One person must be able to take off the large side cover of a chiller without undoing a pipe. In place, it keeps room air from bypassing the condenser. Datum: deck level, middle of the opening, and the cabinet's side face; mm.
- The posts are 822 apart. Their lips, 18 wide, stand 22 behind the side face, and so does the lintel, which ends 1136.5 up.
- The roof's rim ends 1155 up.
- The 3 mm deck has slots of 56 × 5 at ±235, centred 21.5 behind the side face, with 12 free below it.
- Two bought quarter-turn latches need 22.5 mm holes. Their cams are 20 wide, reach 40 from the axis and lie 24 behind the side face.
- A bought snap-in grip needs an opening of 84 × 32.
- The outside is to be flush with the posts.
- 400 a year.

Weight decides the sheet. Face and edges come to 1.02 m², so 1.2 mm galvanised steel weighs 1.02 × 1.2 × 7.85 = 9.6 kg; 1.5 mm would be 12 kg for one person to lift. The edges are folded in 21.5 mm all round, which stiffens the thin face and stops 0.5 mm short of the lips and lintel.

It measures 818 × 1,153 mm, leaving 2 mm to each post and to the roof's rim.

Two 50 mm tabs on the lower edge stand in the deck's slots and hold the foot, so only the top needs latches. The tabs reach 7.8 mm down: through the deck, and clear of what lies below.

The latches sit 44 mm in from the posts. Shut, each cam overlaps its lip by 14 mm; turned upright, it clears the lip by 16 mm. The grip is on the centre line, 615 mm up, so the panel doesn't swing sideways in the hand.

The part in CadQuery (millimetres):

```python
"""Service panel.

z = 0 is the cabinet's side face, +z runs into the cabinet and y is up. The origin is the panel's middle, 576.5 above the deck.
TOP, DECK, LATCH_Z and GRIP_Z are heights above the floor; the deck lies at 150.
"""

import cadquery as cq

CLEAR_M22 = 22.5
TOP = 1330
PANEL_T = 1.2
CORNER_GAP = 0.4
CASTOR_H, BASE_H = 105, 45
DECK = CASTOR_H + BASE_H
ROOF_H = 25
NEAR_BAY = 411
NEAR_TABS = (-235, 235)
TAB_W = 50
PANEL_DEEP = 21.5
NEAR_TAB_L = 9
PANEL_H = TOP - ROOF_H - 2 - DECK
LATCH_Z = 1108
LATCH_IN = 44
GRIP_Z = 765
GRIP_HOLE = (84, 32)


def channel(span, run, depth, t):
    """A sheet on z = 0 along y, with its two long sides folded up to an inside radius of one thickness."""
    inside = (
        cq.Workplane("XY", origin=(0, 0, t))
        .box(span - 2 * t, run, depth, centered=(True, True, False))
        .edges("|Y and <Z")
        .fillet(t)
    )
    return (
        cq.Workplane("XY")
        .box(span, run, depth, centered=(True, True, False))
        .edges("|Y and <Z")
        .fillet(2 * t)
        .cut(inside)
    )


def tray(length, width, depth, t):
    """A sheet on z = 0 with four flanges folded up, and relieved corners."""
    sides = channel(length, width - 4 * t, depth, t)
    ends = channel(width, length - 4 * t, depth, t).rotate((0, 0, 0), (0, 0, 1), 90)
    return sides.union(ends)


def flange(body, edge, width, reach, t):
    """Folds a flange toward -y from the middle of an edge, between two reliefs."""
    x, y, z = edge
    relief = cq.Workplane("XY", origin=(x, y - t, z - 3 * t)).box(
        width + 3 * t, t, 3 * t, centered=(True, False, False)
    )
    inside = (
        cq.Workplane("XY", origin=(x, y - reach, z - 3 * t))
        .box(width, reach - t, 2 * t, centered=(True, False, False))
        .edges("|X and >Y and >Z")
        .fillet(t)
    )
    tab = (
        cq.Workplane("XY", origin=(x, y - reach, z - 3 * t))
        .box(width, reach, 3 * t, centered=(True, False, False))
        .edges("|X and >Y and >Z")
        .fillet(2 * t)
        .cut(inside)
    )
    return body.cut(relief).union(tab)


bay = NEAR_BAY
tabs = NEAR_TABS
tab_length = NEAR_TAB_L

panel = tray(2 * bay - 4, PANEL_H, PANEL_DEEP, PANEL_T)
for x in tabs:
    panel = flange(panel, (x, PANEL_T - PANEL_H / 2, PANEL_DEEP), TAB_W, tab_length, PANEL_T)

latches = (
    cq.Workplane("XY")
    .pushPoints([(s * (bay - LATCH_IN), LATCH_Z - DECK - PANEL_H / 2) for s in (-1, 1)])
    .circle(CLEAR_M22 / 2)
    .extrude(5, both=True)
)
grip = (
    cq.Workplane("XY", origin=(0, GRIP_Z - DECK - PANEL_H / 2, 0))
    .box(*GRIP_HOLE, 10)
    .edges("|Z")
    .fillet(2)
)

result = panel.cut(latches).cut(grip)
```
